Please design the flat trim panel for the two sides of the X-ray tube's cover, 600 a year.

Measure from the isocentre, the centre of the C, with x pointing away from the open side. Each side of the cover is flat and its edges are rounded to 10 mm. Its upper edge has a broad crest 704 mm below the isocentre near x = 0. From there it falls to 778 mm below at the front end, x = −400, and to a hollow 784 mm below near x = 400. Beyond the hollow the cover rises again into a short tail, which stays bare. Underneath, the cover ends against the C, at a radius of 903 mm.

The panel is there for appearance and takes no load. It gets wiped daily, so nothing should catch a cloth.

A flat face calls for flat sheet: 1.5 mm ABS, laser-cut and glued on. No tool is needed, and the same outline serves both sides when turned over.

The upper and front edges follow the cover's outline, 16 mm inside it. The cover's edge radius takes 10 mm of that, so the panel lies wholly on the flat with 6 mm to spare.

Below, the panel is cut to a 900 mm radius about the isocentre. That leaves an even line of about 3 mm above the joint with the C. The two curves meet near the hollow, which gives a lens nearly 800 mm long and about 180 mm high at the crest, and leaves the tail bare.

The points where the curves meet the lower arc are rounded to 3 mm, because a sharp tip in thin sheet would lift first under a cloth.

CAD program (build123d, mm):

```python
"""Tube panel. x and z are measured from the isocentre, z up; y = 0 is the middle of the sheet's thickness, not of the C."""

import math
from build123d import *

ARC_INNER = 900
TUBE_COVER_OUTLINE = [(656, -755), (581, -668, 11), (430, -800, 130), (20, -671, 840), (-400, -778, 22), (-408, -1000), (662, -1000)]
TUBE_PANEL = (16, 1.5)
X, Y, Z = Vector(1, 0, 0), Vector(0, 1, 0), Vector(0, 0, 1)


def sin(angle): return math.sin(math.radians(angle))


def tan(angle): return math.tan(math.radians(angle))


def side_plane(y): return Plane((0, y, 0), X, -Y)  # sketch in x and z, grows toward -y


def path(points, radii, closed=False):
    """Straights through the points, joined by arcs."""
    points, runs = [Vector(*p) for p in points], []
    for k, (p, r) in enumerate(zip(points, radii)):
        if r and (closed or 0 < k < len(points) - 1):
            a, b = (points[k - 1] - p).normalized(), (points[(k + 1) % len(points)] - p).normalized()
            half = a.get_angle(b) / 2
            runs.append((p + a * (r / tan(half)), p + (a + b).normalized() * (r / sin(half) - r), p + b * (r / tan(half))))
        else:
            runs.append((p,))
    edges = []
    for k, run in enumerate(runs):
        edges += [Edge.make_three_point_arc(*run)] if len(run) == 3 else []
        after = runs[(k + 1) % len(runs)][0]
        if (closed or k < len(runs) - 1) and (after - run[-1]).length > 1e-6:
            edges.append(Edge.make_line(run[-1], after))
    return Wire(edges)


def area(points): return sum(a[0] * b[1] - a[1] * b[0] for a, b in zip(points, [*points[1:], points[0]])) / 2


def outline(points, *cells):
    """A sketch from corners (x, y) or (x, y, radius), less its cells."""
    wires = [path([p[:2] for p in row], [p[2] if len(p) > 2 else 0 for p in row], True) for row in (q if area(q) > 0 else q[::-1] for q in (points, *cells))]
    return Face(wires[0], wires[1:])


def inset(points, depth):
    """The same corners, moved inward."""
    way, moved = math.copysign(1, area(points)), []
    for k, p in enumerate(points):
        a, b = (Vector(*p[:2]) - Vector(*points[k - 1][:2])).normalized(), (Vector(*points[(k + 1) % len(points)][:2]) - Vector(*p[:2])).normalized()
        shift = Z.cross(a + b) * (way * depth / (1 + a.dot(b)))
        r = p[2] if len(p) > 2 else 0
        moved.append((p[0] + shift.X, p[1] + shift.Y, r and max(r - depth * math.copysign(1, a.cross(b).Z * way), 1)))
    return moved


def ring(outer_d, inner_d=0): return Face(Wire.make_circle(outer_d / 2), [Wire.make_circle(inner_d / 2)] if inner_d else [])


margin, thickness = TUBE_PANEL
lens = (outline(inset(TUBE_COVER_OUTLINE, margin)) & ring(2 * ARC_INNER)).faces().sort_by(SortBy.AREA)[-1]
with BuildPart() as piece:
    extrude(side_plane(thickness / 2) * lens.fillet_2d(3, [v for v in lens.vertices() if Vector(v).length > ARC_INNER - 0.1]), thickness, dir=-Y)

result = piece.part
```
